Seal wanted between a motor's rear housing and its encoder cover. All sizes are measured from the shaft's axis.
- The cover has a recess 1.55 deep: an arc of radius 42.5 that runs up into a straight-sided lobe, 39.2 wide and 61.5 high, with corners of 3.2
- The cover's opening inside it: radius 38, lobe 34.8 wide and 58.5 high
- The housing's face is flat, except for a pocket 34 wide under the lobe, from 43 to 58.5 high
- The screws lie outside the recess and close the joint metal to metal
- Coolant spray and short immersion (IP67); oil mist
- The cover is opened for service
- 20,000 a year

The joint closes metal to metal, so the recess alone sets the squeeze. A sheet 2 mm thick goes down to 1.55, which is 22%. Nitrile rubber stands oil and coolant, and a flat shape can be cut from sheet on a steel-rule die.

The outline follows the recess with 0.2 mm of room all round, so it drops in without buckling. The web is 3.2 mm wide. Round the arc it fills 3.2 × 2 = 6.4 of the recess's 4.5 × 1.55 = 7.0 mm², which leaves the squeezed rubber somewhere to go.

Beside the lobe the web hangs 1.2 mm over the cover's opening. About 2 mm still seals there, the narrowest place of the joint.

CAD program (FreeCAD, mm):

```python
"""Cover gasket."""

import math

import FreeCAD as App
import Part
from FreeCAD import Vector

GASKET_T = 2
GASKET_PLAY, GASKET_WEB = 0.2, 3.2  # room round it, and its least width
SEAT_R = 3.2
COVER_SEAT = (42.5, 19.6, 61.5)  # the cover's recess: radius, half width and top, from the shaft's axis


def keyhole(radius, half, top, corner):
    """An arc round the shaft's axis that runs up into a straight-sided lobe."""
    # centre of the fillet between the arc and the lobe's side
    cx = half + corner
    cy = math.sqrt((radius + corner) ** 2 - cx ** 2)
    a = math.atan2(cy, cx)
    neck_x, neck_y = radius * math.cos(a), radius * math.sin(a)
    neck_mid_x = cx - corner * math.cos(a / 2)
    neck_mid_y = cy - corner * math.sin(a / 2)
    bulge = corner * (1 - math.sqrt(0.5))  # from the sharp corner's sides to the middle of its fillet

    edges = [
        Part.Arc(Vector(neck_x, neck_y, 0), Vector(neck_mid_x, neck_mid_y, 0), Vector(half, cy, 0)),
        Part.LineSegment(Vector(half, cy, 0), Vector(half, top - corner, 0)),
        Part.Arc(Vector(half, top - corner, 0), Vector(half - bulge, top - bulge, 0), Vector(half - corner, top, 0)),
        Part.LineSegment(Vector(half - corner, top, 0), Vector(corner - half, top, 0)),
        Part.Arc(Vector(corner - half, top, 0), Vector(bulge - half, top - bulge, 0), Vector(-half, top - corner, 0)),
        Part.LineSegment(Vector(-half, top - corner, 0), Vector(-half, cy, 0)),
        Part.Arc(Vector(-half, cy, 0), Vector(-neck_mid_x, neck_mid_y, 0), Vector(-neck_x, neck_y, 0)),
        Part.Arc(Vector(-neck_x, neck_y, 0), Vector(0, -radius, 0), Vector(neck_x, neck_y, 0)),
    ]
    return Part.Face(Part.Wire([e.toShape() for e in edges]))


outer = keyhole(*(size - GASKET_PLAY for size in COVER_SEAT), SEAT_R)
inner = keyhole(*(size - GASKET_PLAY - GASKET_WEB for size in COVER_SEAT), SEAT_R)
gasket = outer.extrude(Vector(0, 0, GASKET_T)).cut(inner.extrude(Vector(0, 0, GASKET_T)))

result = gasket
Part.show(result)
```
